Design the outer shell of an MHV jack. Each feedthrough has two, one in air and one in ultra-high vacuum, so we need 800 a year, all alike.

Everything counts from the mouth. For the plug: barrel 9.65 mm, two opposite lugs of 2 mm diameter centred at 4.3 mm and 11.05 mm over their tips, bore 8.15 mm to a stop at 8.4 mm, then 7.3 mm to at least 10.7 mm. From 10.7 to 13.2 mm the shell surrounds an insulator's head, 7.0 mm across. The steel part that carries the shell has its face at 11.2 mm and a seat 9.7 mm across and 2 mm deep.

A plug pushes with 50 N, and 100 N may act sideways at the mouth. Bakes go to 450 °C.

The plug sets the outline, so the question is how to get two lugs on a thin barrel. Pressed-in pins would leave holes that trap gas, and could work loose. I turn the shell from 304 bar with a collar at the lugs' height, and a mill cuts the collar away except for the two lugs. Their tips keep the turned 11.05 mm. The cutter goes 0.1 mm into the barrel round each lug, so no step is left to catch the plug's sleeve.

The shell is 13.2 mm long and fills its seat. The 7.3 mm bore runs right through, which clears the insulator's head by 0.15 mm a side and saves a third step.

At the thin part the wall is 0.75 mm, or 0.65 mm at the flats round the lugs. The side load gives 100 × 8.4 / 43 = 20 MPa at the plug's stop. The mouth is chamfered to 8.8 mm inside and rounded 0.3 mm outside, to lead the plug on.

CAD program (CadQuery, mm):

```python
"""Jack shell."""

import cadquery as cq

PLAY = 0.05  # on diameter, in turned seats
FINE_EDGE = 0.15
JACK_L, SHELL_SEAT_D, MOUTH_R = 11.2, 9.7, 0.3
JACK_D = SHELL_SEAT_D - PLAY
LUG_D, LUG_SPAN, LUG_Z, LUG_FLAT_D, LUG_FLAT_SPAN = 2, 11.05, 4.3, 5.2, 9.45
MOUTH_D, JACK_BORE, JACK_DEPTH = 8.8, 8.15, 8.4  # takes the plug's outer contact
POCKET_D = 7.3
SHELL_SEAT = 2  # depth of the seat in the steel part that carries the shell
SHELL_L = JACK_L + SHELL_SEAT

shell = (
    cq.Workplane("XY")
    .circle(JACK_D / 2)
    .extrude(SHELL_L)
    .faces("<Z").edges().fillet(MOUTH_R)
    .faces(">Z").edges().chamfer(FINE_EDGE)
)
for side in (1, -1):
    flat = cq.Workplane("YZ", origin=(side * LUG_FLAT_SPAN / 2, 0, LUG_Z))
    shell = shell.cut(flat.circle(LUG_FLAT_D / 2).extrude(side * LUG_D))
    shell = shell.union(flat.circle(LUG_D / 2).extrude(side * LUG_D))

# the lugs' tips are turned
shell = shell.intersect(cq.Workplane("XY").circle(LUG_SPAN / 2).extrude(SHELL_L))

shell = (
    shell.faces("<Z").workplane(origin=(0, 0, 0))
    .cboreHole(POCKET_D, JACK_BORE, JACK_DEPTH)
    .faces("<Z").edges(cq.selectors.RadiusNthSelector(0))
    .chamfer((MOUTH_D - JACK_BORE) / 2)
)

result = shell
```
